Each jaw of a bag gripper swings on a shaft in two ball bearings of 25 mm bore, centred 164 mm either side of its middle. Four plates, 15.9 mm thick with 25 mm holes, sit on it at ±90 and ±210 mm and must turn with it without slip. An air cylinder pushes with 1,870 N, level and at a 100 mm radius, on the plate at −90, and the shaft passes up to half of that torque on to the other plates. The gripper is hosed down and works in cement and feed dust; the shaft may be 470 mm long at most, and 400 are needed a year.

Water and dust rule out plain steel here, because a rusted shaft could not be drawn out of its bearings. I use 304 bright bar, faced to 446, chamfered and ground to 24.98, so that plates and bearings slide on from the ends.

The plates are held by 8 mm cross pins, one through each plate and the shaft. They can't slip, and a pin is easily driven out for repair.

The holes set the stress. At −90 the cylinder bends the shaft with 1,448 N × 74 mm = 107 N m. The hole lies in line with the push and leaves about 700 mm³ of 1,533, so the stress is 153 MPa. Half the torque, 94 N m, adds about 42 MPa in shear. Together that is some 170 MPa, below the 205 MPa at which even soft 304 yields. It is the tightest place on the shaft, so I make the pins no thicker.

The model, in FreeCAD:

```python
"""Jaw shaft."""

import FreeCAD as App
import Part
from FreeCAD import Vector

FRONT = Vector(1, 0, 0)

JAW_SHAFT_D = 25
JAW_SHAFT_L = 446
ARM_X = 210
LEVER_X = 90
JAW_XS = (-ARM_X, -LEVER_X, LEVER_X, ARM_X)

lead = 1
hole_d = 8
hole_l = JAW_SHAFT_D + 5

# A turned shaft with lead-in chamfers at both ends
shaft = Part.makeCylinder((JAW_SHAFT_D - 0.02) / 2, JAW_SHAFT_L, Vector(0, 0, -JAW_SHAFT_L / 2))
shaft = shaft.makeChamfer(lead, [e for e in shaft.Edges if isinstance(e.Curve, Part.Circle)])

# Drilled cross holes, right through the shaft
holes = [Part.makeCylinder(hole_d / 2, hole_l, Vector(-hole_l / 2, 0, x), FRONT) for x in JAW_XS]

result = shaft.cut(holes)
Part.show(result)
```
